- Stands upright beside the moving rods of a benchtop mixer and keeps hands from reaching in at the side. The operator must see the bag through it.
- Held by two level square tubes, 16 mm wide, one 112 mm above the other. Each has two M5 threads, 280 mm apart.
- Datum: the rear pair of threads. On the left side of the machine the rods reach from 6 mm behind it to 48 mm in front of the front pair. On the right they reach from 89 mm behind it to 35 mm short of the front pair.
- In height the rods swing from 52 mm below the lower threads to 33 mm above the upper ones on the left, and from 77 mm below to 8 mm above on the right. The panel stands at least 135 mm out from them.
- The same panel serves on the right side, turned over.
- Comes off by hand for cleaning. The screws stay in the panel, each with a spacer 12 mm across behind it.
- The tubes hang on a welded housing, so the threads may be off by half a millimetre or so.
- Knocks and light leaning only; wiped with mild disinfectant, no alcohol.
- Two per mixer, 80 a year.

Clear acrylic lets the operator watch the bag, and a laser cuts it with smooth edges and no tooling. At 6 mm thick the panel weighs about 0.8 kg, light enough to hold in one hand while the screws are turned.

It is 440 x 250 mm. It reaches 110 mm behind the rear screws, 50 mm past the front ones, 90 mm below the lower ones and 48 mm above the upper ones. That covers the rods' whole swing on both sides, by 2 mm at the front on the left and by 13 mm or more elsewhere. A sheet of 346 x 154 mm would be enough to hold the screws, but on the right it would leave the rearmost 73 mm of the rods open. Its lower edge would be 57 mm too high there and 32 mm on the left, and its upper edge 11 mm too low on the left. The lower edge is straight, as a notch in it would open a way to the lower rods.

The four holes are 6.5 mm for M5 screws. This gives 0.75 mm all round for the housing's scatter, and the 12 mm spacers still cover the holes. The sheet is flat and alike on both faces, so turning it over makes the right-hand guard. All corners have a 6 mm radius, as sharp ones chip and scratch. The holes would also take the panel upside down or back to front, which would bare part of the rods, so the laser engraves "lower rear" in the corner that goes there on either side.

On the right the panel also shuts the way from the side to the start and stop buttons on the housing's front. So the mixer needs a second stop button outside the guards, wired in series with the first, and its start button must move there too, or the operator would start the rods with an arm beside them. The housing's designer is asked for two 22.3 mm holes for these buttons in the right side, below the touch panel. An arm can still reach over, under or round the panel, so it can't be the only protection from the rods.

CAD program (build123d, mm):

```python
"""Guard panel. It stands lengthwise beside the rods on two tubes.
x points up and y to the front, from the lower rear corner; the rear screws are at y = 110.
That corner is engraved "lower rear", as the holes also fit the wrong way round."""

from build123d import *

WELD_FLOAT = 1.5                    # the holes are this much wider than the screws, for the scatter of the welded housing
GUARD_SIZE, GUARD_T, GUARD_R = (250, 440), 6, 6         # covers the rods' whole swing on both sides
GUARD_PITCH = (112, 280)
GUARD_HOLES_AT = (146, 250)


def grid(size, at=(0, 0)):
    return [(at[0] + i * size[0] / 2, at[1] + j * size[1] / 2) for i in (-1, 1) for j in (-1, 1)]


GUARD_HOLES = grid(GUARD_PITCH, GUARD_HOLES_AT)

with BuildPart() as guard:
    with BuildSketch() as outline:
        Rectangle(*GUARD_SIZE, align=(Align.MIN, Align.MIN))
        fillet(outline.vertices(), GUARD_R)
    extrude(amount=GUARD_T / 2, both=True)
    with Locations(GUARD_HOLES):
        Hole((5 + WELD_FLOAT) / 2)

result = guard.part
```
